Please design the plate that closes the top of a robot's welded forearm. It makes the box stiff in twist when the robot swings its load, with up to 2,500 N sideways at the wrist.

All sizes are from the elbow axis. The two side plates stand 117.3 mm apart inside. Their upper edge starts 364 behind and 170 up, peaks at 351 up over the elbow, passes 820 ahead at 192 up, and ends round the wrist, 1,200 ahead and 35 down, with a radius of about 62. The belly plate meets yours on that curve, 1,258 ahead and 57 down.

A motor on the wrist, 80 mm wide, swings down between the side plates at the end of the stroke. With the end buffer fully pressed, its cap reaches a lowest point 1,018 ahead and 100 up. It must not touch. Painted, dusty surroundings. 300 a year.

For most of its length the plate just follows the side plates, its outer face level with their edge, so the seams are easy to reach. Near the wrist that would fail: the edge is about 119 mm up where the motor's cap comes down to 100 mm. So from 820 mm ahead the plate sinks between the sides, to about 93 mm up at 1,010 mm ahead, and clears the cap by about 9 mm. It then runs on round the tip to the belly plate.

The plate is 4.76 mm S355, 117.3 mm wide to fit between the sides, laser cut flat and rolled. Its curves are wide, 400 mm or more, except at the tip, where it bends to 56 mm. As the box's upper wall it carries shear from the twist along both seams, so it is one piece from tail to tip. The long edges and the outer edge across the tail end are broken by 0.5 mm; the inner edge there stays as cut.

The part in CadQuery (millimetres):

```python
"""Forearm top."""

import math
import cadquery as cq

FOREARM, WRIST_DROP = 1200, 35
EDGE_BREAK = 0.5
T5 = 4.76
T6 = 6.35
FORE_HALF = 65
TIP_R = 62
FORE_SIDE = T6
FORE_IN = FORE_HALF - FORE_SIDE
FORE_TOP = [(364, 170), (135, 351, 500), (-208, 351, 1500), (-578, 277, 2900), (-995, 130, 900)]  # then on to the tip
FORE_ROOF = [*FORE_TOP[:-1], (-820, 192, 400), (-1010, 92, 400)]  # the top plate sinks between the sides, where the J4 motor swings
FORE_BELLY = [(-760, 24, 1800), (-322, 86, 420)]  # from the tip


def outline(workplane, points):
    """Lines through the points (x, y), with an arc at each corner that has a radius (x, y, r); the first point has none."""
    spots = [cq.Vector(*p[:2]) for p in points]
    sketch = workplane.moveTo(*points[0][:2])
    for k, (p, spot) in enumerate(zip(points[1:], spots[1:]), 1):
        if len(p) < 3:
            sketch = sketch.lineTo(spot.x, spot.y)
            continue
        back, on = (spots[k - 1] - spot).normalized(), (spots[(k + 1) % len(spots)] - spot).normalized()
        half = math.acos(back.dot(on)) / 2
        leg, rise = p[2] / math.tan(half), p[2] / math.sin(half) - p[2]
        start, middle, end = spot + back * leg, spot + (back + on).normalized() * rise, spot + on * leg
        sketch = sketch.lineTo(start.x, start.y).threePointArc((middle.x, middle.y), (end.x, end.y))
    return sketch.close()


def tangent(a, b):
    """The ends of the line that runs anticlockwise from circle a to circle b, each (x, y, r); a negative radius is a hollow."""
    way = math.atan2(b[1] - a[1], b[0] - a[0]) - math.acos((a[2] - b[2]) / math.dist(a[:2], b[:2]))
    return [cq.Vector(c[0] + c[2] * math.cos(way), c[1] + c[2] * math.sin(way)) for c in (a, b)]


def strip(points, thick):
    """The section of a bent plate: the points lie on one face, and the metal to the left of them."""
    spots, inner = [cq.Vector(*p[:2]) for p in points], []
    ways = [(b - a).normalized() for a, b in zip(spots, spots[1:])]
    for p, spot, before, after in zip(points, spots, ways[:1] + ways, ways + ways[-1:]):
        left = cq.Vector(-before.y - after.y, before.x + after.x) * (1 / (1 + before.dot(after)))
        moved = spot + left * thick
        inner.append((moved.x, moved.y, p[2] - math.copysign(thick, before.cross(after).z)) if len(p) > 2 else (moved.x, moved.y))
    return points + inner[::-1]


TIP = (-FOREARM, -WRIST_DROP)


def top_edge():
    """The outer face of the top plate, from the tail round the tip's top."""
    tip = cq.Vector(*TIP)
    edge, roof = ((tangent((*line[-1][:2], 0), (*TIP, TIP_R))[1] - tip).normalized() for line in (FORE_TOP, FORE_ROOF))
    under = (tangent((*TIP, TIP_R), (*FORE_BELLY[0][:2], 0))[0] - tip).normalized()
    middle = (edge + under).normalized()
    nose = tip + middle * TIP_R
    upper = tip + (middle + roof) * (TIP_R / (1 + middle.dot(roof)))
    return [*FORE_ROOF, (upper.x, upper.y, TIP_R - 6), (nose.x, nose.y)]


plate = outline(cq.Workplane("XZ", origin=(0, FORE_IN, 0)), strip(top_edge(), T5)).extrude(2 * FORE_IN)
plate = plate.edges("<Y or >Y or >X").chamfer(EDGE_BREAK)

result = plate
```
